- Middle section of a small linear actuator whose motor lies beside its screw. It holds both and sets the gear distances.
- Datum: screw axis (0, 0); y toward the motor; z forward from the gear cover's face.
- Gears: module 0.4, 18, 17 and 18 teeth, at y 0, 7 and 14. The idler runs on a 2 mm dowel.
- Gear cover behind and front cap ahead (face at z 8.5): 10.8 mm wide, y -5.4 to 19.4, corners 2 mm. The cover's pocket round the screw gear is 8.3 mm across, the one round the idler 7.9 mm.
- On the screw: bush 3 x 4 x 2, a 0.2 mm shim, and two 3 x 8 x 3.5 thrust bearings about a 0.8 mm collar. The cap takes the last 1 mm.
- Gearmotor: 8 mm diameter.
- M1.6 tie screws pass at (3.8, -3.7) and (-4, 3.55); wires at (4.2, 4.2) and (-3.9, 10.5).
- A circuit board 7 mm wide enters from the front, between screw and motor.
- Thrust: 240 N.
- 2,000 a year.

Gears this small need true centre distances, so one piece carries all three axes. It is milled from 6061-T6, with the bush seat, dowel hole and motor bore cut in one set-up.

From the front, an 8.03 mm bore takes the thrust bearings 7 mm deep and leaves the last 1 mm standing out for the cap. Behind it a 4 mm bore holds the bush. The step between them takes the rearward thrust through the shim.

At the gear end a spigot of 8.27 mm, 0.5 mm high, enters the cover's 8.3 mm pocket; with the dowel it locates the cover. The motor's bore is 8.05 mm, with room for adhesive.

The board's pocket is 9.1 mm wide. The walls are thin where everything meets: 0.8 mm between pocket and motor, and 0.4 mm between the tie screws' holes and the bearing seat, of which the seat's lead-in leaves 0.14 mm at the front face. The wires' grooves in that face also leave 0.4 mm, to the housing's side and to the motor's bore.

The model, in OpenSCAD:

```openscad
// Folded housing. Here z counts from the actuator's rear bearing: the gear cover's face lies at z 13.3, the front cap's at 21.8.
// It holds the screw's bush, the idler's pin and the gearmotor at their distances. A spigot round the bush and that pin locate the cover.

$fn = 96;
eps = 0.01;

PIN_HOLE = 2.03;
LEAD_IN = 0.3;
BOND = 0.05;  // play of a seat that takes epoxy
CASE_W = 10.8;
CASE_LOW = -5.4;
FOLDED_HIGH = 19.4;
CASE_R = 2;
FOLD_SHIFT = 27;  // SCREW_Z, BUSH_Z, BEARING_Z, COLLAR_Z, ROD_Z and CAP_Z are those of an actuator with its motor in line; with the motor beside the screw, these places lie this much further back
SCREW_Z = 37.4;
COLLAR_T = 0.8;
SCREW_BUSH = [3, 4, 2];
SCREW_BEARING = [3, 8, 3.5];  // a thrust ball bearing F3-8M on each side of the collar: 590 N static, 990 N dynamic
CLOSE_FIT = 0.03;
BEARING_PILOT = 1;
THRUST_SHIM = [4, 8, 0.2];  // chosen for each actuator from 0.05 to 0.4 in steps of 0.02, to leave its screw 0.01 to 0.03 of end play
MOTOR_D = 8;
MOTOR_Y = 14;
GEAR_MODULE = 0.4;
GEAR_TEETH = 18;
GEAR_W = 2.2;
GEAR_ROOM = 0.2;
GEAR_PILOT = 0.5;
TIE_SCREWS = [[3.8, -3.7], [-4, 3.55]];
DRIVER_SIZE = [7, 24];
FOLDED_DRIVER = [9.2, 26.1];
SENSOR_WIRE = [4.2, 4.2];
SOCKET_WIRE = [-3.9, 10.5];
WIRE_GROOVE = 1.6;
BUSH_Z = SCREW_Z + GEAR_W + GEAR_ROOM;
BEARING_Z = BUSH_Z + SCREW_BUSH[2];
COLLAR_Z = BEARING_Z + THRUST_SHIM[2] + SCREW_BEARING[2];
ROD_Z = COLLAR_Z + COLLAR_T + SCREW_BEARING[2];
CAP_Z = ROD_Z - BEARING_PILOT;
FOLDED_MOTOR_Z = BUSH_Z - FOLD_SHIFT;
FOLDED_CAP_Z = CAP_Z - FOLD_SHIFT;
FOLDED_JOINT_Z = FOLDED_MOTOR_Z + GEAR_PILOT;

BEARING_SEAT = SCREW_BEARING[1] + CLOSE_FIT;
MOTOR_SEAT = MOTOR_D + BOND;
IDLER_Y = MOTOR_Y / 2;
GEAR_POCKET = GEAR_MODULE * (GEAR_TEETH + 2) + 0.3;
FOLDED_HOLES = [  // through cover and housing
    [PIN_HOLE, [0, IDLER_Y]],
    [1, SENSOR_WIRE],
    [1.4, SOCKET_WIRE],
    for (at = TIE_SCREWS) [1.7, at]
];
DRIVER_FLOOR = FOLDED_DRIVER[1] - DRIVER_SIZE[1] / 2;


module rect(x0, x1, y0, y1, r) {
    translate([x0 + r, y0 + r])
        offset(r = r)
            square([x1 - x0 - 2 * r, y1 - y0 - 2 * r]);
}

// The outline of a belt laid round two circles [x, y, r].
module belt(a, b) {
    hull()
        for (c = [a, b])
            translate([c[0], c[1]]) circle(r = c[2]);
}

module folded_section() {
    rect(-CASE_W / 2, CASE_W / 2, CASE_LOW, FOLDED_HIGH, CASE_R);
}

// For both thrust bearings, and behind them for the bush.
module bearing_seat() {
    seat_r = BEARING_SEAT / 2;
    bush_r = SCREW_BUSH[1] / 2;
    translate([0, 0, FOLDED_CAP_Z])
        rotate_extrude()
            polygon([
                [0, 1],
                [seat_r + LEAD_IN, 1],
                [seat_r + LEAD_IN, 0],
                [seat_r, -LEAD_IN],
                [seat_r, BEARING_Z - CAP_Z],
                [bush_r, BEARING_Z - CAP_Z],
                [bush_r, BUSH_Z - CAP_Z - eps],
                [0, BUSH_Z - CAP_Z - eps]
            ]);
}

module folded_housing() {
    length = FOLDED_CAP_Z - FOLDED_MOTOR_Z;
    difference() {
        union() {
            translate([0, 0, FOLDED_JOINT_Z])
                linear_extrude(FOLDED_CAP_Z - FOLDED_JOINT_Z)
                    folded_section();
            translate([0, 0, FOLDED_MOTOR_Z])
                linear_extrude(GEAR_PILOT + eps)
                    union() {
                        circle(d = GEAR_POCKET - CLOSE_FIT);
                        belt([0, 0, 2], [0, IDLER_Y, 1.5]);
                    }
        }

        bearing_seat();

        for (h = concat([[MOTOR_SEAT, [0, MOTOR_Y]]], FOLDED_HOLES))
            translate([h[1][0], h[1][1], FOLDED_MOTOR_Z - eps])
                cylinder(d = h[0], h = length + 2 * eps);

        translate([0, 0, DRIVER_FLOOR])
            linear_extrude(length)
                rect(-4.55, 4.55, 5.5, FOLDED_DRIVER[0], 1.05);

        // ways of the wires
        for (way = [[SENSOR_WIRE, [3.2, 6.6]], [SOCKET_WIRE, [-3.2, 7.6]]])
            translate([0, 0, FOLDED_CAP_Z - WIRE_GROOVE])
                linear_extrude(WIRE_GROOVE + eps)
                    belt([way[0][0], way[0][1], 0.8], [way[1][0], way[1][1], 0.8]);
    }
}

folded_housing();
```
